This is the back and both sides of an outdoor meter box, 100,000 a year. Measure z from the back's outer face, y from the foot, x from the centreline.

- A cap, 203 wide inside, slips over the top; a floor 200 wide fits between the sides.
- The cover's flanges are 198.4 apart inside and reach back to z 77. It hangs on 2 mm inward bumps at y 224.5 to 232.5, z 81, and its top tilts in under the cap.
- Meter seats meet the sides at x ±97.2; their 2.9 holes are at z 78.5, y 87 and 197.
- M5 screws from inside: (±36.5, 124.5), (±36.5, 159.5), (17.5, 146), (17.5, 158). The last two bond the neutral to the back's inner face, which must be free of paint at x 11 to 24, y 119.5 to 164.5.
- Conduits, 1/2 to 1-1/2 in: back at y 43, sides at y 43, z 36. The fitter opens them.
- 6 mm of air to the wall.

The meter pushes back with 130 N on each of its four jaws, 520 N in all, which the back takes from the blocks that lie on it, and with 150 N on each seat. Our dies can't part-cut raised faces or leave fine bridges.

Back and sides in one strip need only upright bends, and every opening is cut while the sheet is flat. It is 1.5 mm galvanised DX51D from a progressive die, painted later with the neutral's pad masked.

The sides step in 2.8 near the front. The cover's flanges then lie over a land 14 deep, with 0.5 play, and stay within the 203 width. Notches 10 high catch the cover's bumps at y 225, and the top front corners are cut back 7.5 over 31 so the cover can tilt in.

Six closed bosses, 6 high with 45 degree walls, hold the back off the wall. They have no knockouts, because those would be part-cuts on a raised face; the fitter drills the ones he uses. Drawn collars give the M5 threads 3 mm. Half-sheared pegs of 2.6 locate the seats. Each conduit entry has five lanced rings, each on one tie, 6 to 17 wide.

The model, in FreeCAD:

```python
"""Body."""

import FreeCAD as App
import Part
from FreeCAD import Vector
from math import copysign, cos, degrees, radians, sin, sqrt

T, R = 1.5, 1.5  # sheet and inside bend radius
RO = R + T
WIDTH, DEPTH, HEIGHT = 203, 87, 281
WALL_H = HEIGHT - RO
METER_Y = 142
JOGGLE, JOGGLE_ANGLE, LAND = 2.8, 30, 14  # the sides step in under the cover's flanges
EDGE = DEPTH - 0.4  # and end in the cover's bends
RAMP = (JOGGLE - (R + RO) * (1 - cos(radians(JOGGLE_ANGLE)))) / sin(radians(JOGGLE_ANGLE))
JOGGLE_Z = EDGE - LAND - (R + RO) * sin(radians(JOGGLE_ANGLE)) - RAMP * cos(radians(JOGGLE_ANGLE))
MOUTH = WIDTH / 2 - JOGGLE - T  # half the opening between the sides
BODY_RUN = [(WIDTH / 2 - RO, 90, R), (JOGGLE_Z - RO, JOGGLE_ANGLE, R), (RAMP, -JOGGLE_ANGLE, R), (LAND, 0, 0)]
TAPER_H, TAPER_D = 31, 7.5  # room to tuck the cover under the cap
NOTCH_Y, NOTCH_H, NOTCH_D, NOTCH_R = 230, 10, 8.5, 1.5
BOSS_D, BOSS_H = 16, 6  # closed and cone-walled, without knockouts: the fitter drills those that take a screw
BOSSES = [(-75, 250), (0, 250), (75, 250), (0, 93), (-75, 34), (75, 34)]
KNOCKOUT = (50, 44, 35, 28, 22)  # NEMA 250 conduit sizes 1-1/2 to 1/2 in
TIES = {63: 22, 50: 17, 44: 15, 35: 12, 28: 9, 22: 6}
KNOCKOUT_STEP = 0.9  # each ring is lanced and tipped this far about its tie
KNOCKOUT_Y, KNOCKOUT_Z = 43, 36
SCREW_D, COLLAR_H = 5, 1.5  # M5 in extruded collars, DIN 7952
SEAT_PEG_Y, SEAT_PEG_Z = 55, 78.5  # half-sheared pegs in the sides locate the supports for welding
PEG_D = 2.6
PEG_H = 0.7
PITCH = 73  # ANSI C12.7 form 2S: upright blades 19 x 2.4
WELL_Y = 17.5
EARTH_X = 17.5
BONDS = [(EARTH_X, 4), (EARTH_X, 16)]


def strip(run, t, start=0):
    """Section of a bent strip whose underside leaves (start, 0) along x; run: (straight, angle, inside radius)."""
    edges, ends = [], []
    for side in (0, t):
        at, way = Vector(start, 0, side), 0
        for straight, angle, r in run:
            if straight:
                end = at + Vector(cos(way), 0, sin(way)) * straight
                edges.append(Part.LineSegment(at, end).toShape())
                at = end
            if angle:
                turn = copysign(r + (t - side if angle > 0 else side), angle)
                centre = at + Vector(-sin(way), 0, cos(way)) * turn
                half = way + radians(angle) / 2
                way += radians(angle)
                middle = centre + Vector(sin(half), 0, -cos(half)) * turn
                end = centre + Vector(sin(way), 0, -cos(way)) * turn
                edges.append(Part.Arc(at, middle, end).toShape())
                at = end
        ends.append(at)
    edges.append(Part.LineSegment(*ends).toShape())
    edges.append(Part.LineSegment(Vector(start, 0, 0), Vector(start, 0, t)).toShape())
    return Part.Face(Part.Wire(Part.sortEdges(edges)[0]))


def place(x, y, z=0, axis=Vector(0, 0, 1), angle=0):
    return App.Placement(Vector(x, y, z), App.Rotation(axis, angle))


def knockout(shape, face, sizes):
    """Lanced rings in the sheet that lies on face, tipped in turn up and down about their ties at -y."""
    for i, d in enumerate(sizes):
        hole = Part.makeCylinder(d / 2, 4 * T, Vector(0, 0, -2 * T))
        shape = shape.cut(hole.transformed(face.toMatrix()))
        tie = place(0, -sqrt(d**2 - TIES[d] ** 2) / 2, T / 2)
        tip = place(0, 0, 0, Vector(1, 0, 0), degrees(KNOCKOUT_STEP / d) * (-1) ** i)
        face = face * tie * tip * tie.inverse()
        disc = Part.makeCylinder(d / 2 + 0.05, T)
        shape = shape.fuse(disc.transformed(face.toMatrix()))
    return shape


def boss(shape, face, d, h):
    """Round emboss with walls at 45 degrees in the sheet under face."""
    cone = Part.makeCone(d / 2 + h, d / 2, h)
    shape = shape.fuse(cone.transformed(face.toMatrix()))
    return shape.cut(cone.transformed((face * place(0, 0, -T)).toMatrix()))


def collar(shape, face, d, h, t=T):
    """Extruded hole in the sheet under face."""
    rim = Part.makeCylinder((d + t) / 2, h)
    hole = Part.makeCylinder(d / 2, 2 * (h + t), Vector(0, 0, -h - t))
    return shape.fuse(rim.transformed(face.toMatrix())).cut(hole.transformed(face.toMatrix()))


def peg(shape, face, t=T):
    """Half-sheared peg in the sheet under face."""
    pin = Part.makeCylinder(PEG_D / 2, PEG_H)
    shape = shape.fuse(pin.transformed(face.toMatrix()))
    return shape.cut(pin.transformed((face * place(0, 0, -t)).toMatrix()))


BACK_COLLARS = [(x * PITCH / 2, METER_Y + y * WELL_Y) for x in (-1, 1) for y in (-1, 1)] + [(x, METER_Y + y) for x, y in BONDS]

half = strip(BODY_RUN, T).extrude(Vector(0, WALL_H, 0))
body = half.fuse(half.mirror(Vector(0, 0, 0), Vector(1, 0, 0))).removeSplitter()

corners = [(WALL_H - TAPER_H, EDGE), (WALL_H, EDGE - TAPER_D), (WALL_H, EDGE), (WALL_H - TAPER_H, EDGE)]
taper = Part.Face(Part.makePolygon([Vector(-WIDTH, y, z) for y, z in corners])).extrude(Vector(2 * WIDTH, 0, 0))
notch = Part.makeBox(2 * WIDTH, NOTCH_H, 2 * NOTCH_D, Vector(-WIDTH, NOTCH_Y - NOTCH_H / 2, EDGE - NOTCH_D))
notch = notch.makeFillet(NOTCH_R, [e for e in notch.Edges if e.Length > WIDTH])
body = body.cut(taper).cut(notch)

for x, y in BOSSES:  # they hold the back off the wall
    body = boss(body, place(x, y, 0, Vector(1, 0, 0), 180), BOSS_D, BOSS_H)
for x, y in BACK_COLLARS:
    body = collar(body, place(x, y, 0, Vector(1, 0, 0), 180), SCREW_D, COLLAR_H)
body = knockout(body, place(0, KNOCKOUT_Y), KNOCKOUT)
for side in (-1, 1):
    body = knockout(body, place(side * WIDTH / 2, KNOCKOUT_Y, KNOCKOUT_Z, Vector(0, 1, 0), -90 * side), KNOCKOUT)
    for y in (-SEAT_PEG_Y, SEAT_PEG_Y):
        body = peg(body, place(side * MOUTH, METER_Y + y, SEAT_PEG_Z, Vector(0, 1, 0), -90 * side))

result = body.removeSplitter()
Part.show(result)
```
